In a 12 V air valve, this part carries 1100 turns of 0.2 mm enamelled wire and guides a steel plunger, 7.4 mm across, that slides 1 mm inside it. Heights count from the valve's mounting face: a fixed core, also 7.4 mm across, fills the bore from 15 to 24.3 mm, where an iron yoke lies on the part; the yoke's legs stand 19 mm apart, and an iron plate with a 9.8 mm hole sits round the part from 3 to 4.5 mm. Two terminals, 1.5 x 0.6 mm and 5 mm apart, leave sideways at 22.7 mm, and the whole is later moulded into a casing that must flow between coil and yoke. Expect 120 °C, and 200,000 pieces a year.

Plastic between plunger and coil is lost room for copper, so the tube's wall is only 1 mm: 7.6 mm inside, 9.6 mm outside. The 0.2 mm of play lets the plunger slide. PBT-GF30 keeps its shape in the heat and under the casing's melt.

Flanges 17 mm across leave 1 mm to each leg of the yoke for the casing to fill. Between them lies a space 15.8 mm long and 3.7 mm deep, or 58 mm². With its enamel the wire is about 0.224 mm thick, so 1100 turns need 55 mm² laid in square rows. It fits, but only if wound neatly.

The lower flange starts at 4.5 mm and rests on the iron plate, which slips over the bare tube. The upper one is 2.8 mm thick because the terminals are moulded into it, 1.2 mm clear of the bore. A flat on its side gives the wire's ends a way up to them. The flanges' inner faces lean by 0.15 mm, so the mould's halves draw off.

The part in FreeCAD (millimetres):

```python
"""Bobbin."""

import FreeCAD as App
import Part
from FreeCAD import Vector

GUIDE_BORE = 7.6
BOBBIN, BOBBIN_TUBE, COIL_FROM, COIL_TO, COIL_LEAN, BOBBIN_FLAT = 17, 9.6, 5.7, 21.5, 0.15, 7.5
IRON_T = 1.5
FLUX_Z = 3
YOKE_Z = 24.3
BLADE_W, BLADE_T, BLADE_Y, BLADE_Z, BLADE_FROM, BLADE_TO = 1.5, 0.6, 2.5, 22.7, 4.8, 25


def upright_edges(shape):
    return [e for e in shape.Edges if e.BoundBox.ZLength > BLADE_T / 2]


def bobbin_moulding():
    """The bobbin with the room of its terminals still filled."""
    r, tube = BOBBIN / 2, BOBBIN_TUBE / 2
    profile = [
        (GUIDE_BORE / 2, 0), (tube, 0), (tube, FLUX_Z + IRON_T), (r, FLUX_Z + IRON_T),
        (r, COIL_FROM - COIL_LEAN), (tube, COIL_FROM), (tube, COIL_TO), (r, COIL_TO + COIL_LEAN),
        (r, YOKE_Z), (GUIDE_BORE / 2, YOKE_Z),
    ]
    points = [Vector(x, 0, z) for x, z in profile]
    face = Part.Face(Part.makePolygon(points + points[:1]))
    body = face.revolve(Vector(0, 0, 0), Vector(0, 0, 1), 360)
    flat = Part.makeBox(
        r + 1 - BOBBIN_FLAT, BOBBIN, YOKE_Z - COIL_TO, Vector(BOBBIN_FLAT, -BOBBIN / 2, COIL_TO)
    )
    return body.cut(flat)


def make_valve_terminal():
    length = BLADE_TO - BLADE_FROM
    blade = Part.makeBox(length, BLADE_W, BLADE_T, Vector(0, -BLADE_W / 2, 0))
    tip = [e for e in upright_edges(blade) if e.CenterOfMass.x > length / 2]
    blade = blade.makeFillet(0.5, tip)
    # anchors it in the bobbin
    width = BLADE_W + 0.8
    anchor = Part.makeBox(1.2, width, BLADE_T, Vector(0, -width / 2, 0))
    anchor = anchor.makeFillet(0.3, upright_edges(anchor))
    return blade.fuse(anchor).removeSplitter()


bobbin = bobbin_moulding()
for y in (-BLADE_Y, BLADE_Y):
    bobbin = bobbin.cut(make_valve_terminal().translated(Vector(BLADE_FROM, y, BLADE_Z)))

result = bobbin.removeSplitter()
Part.show(result)
```
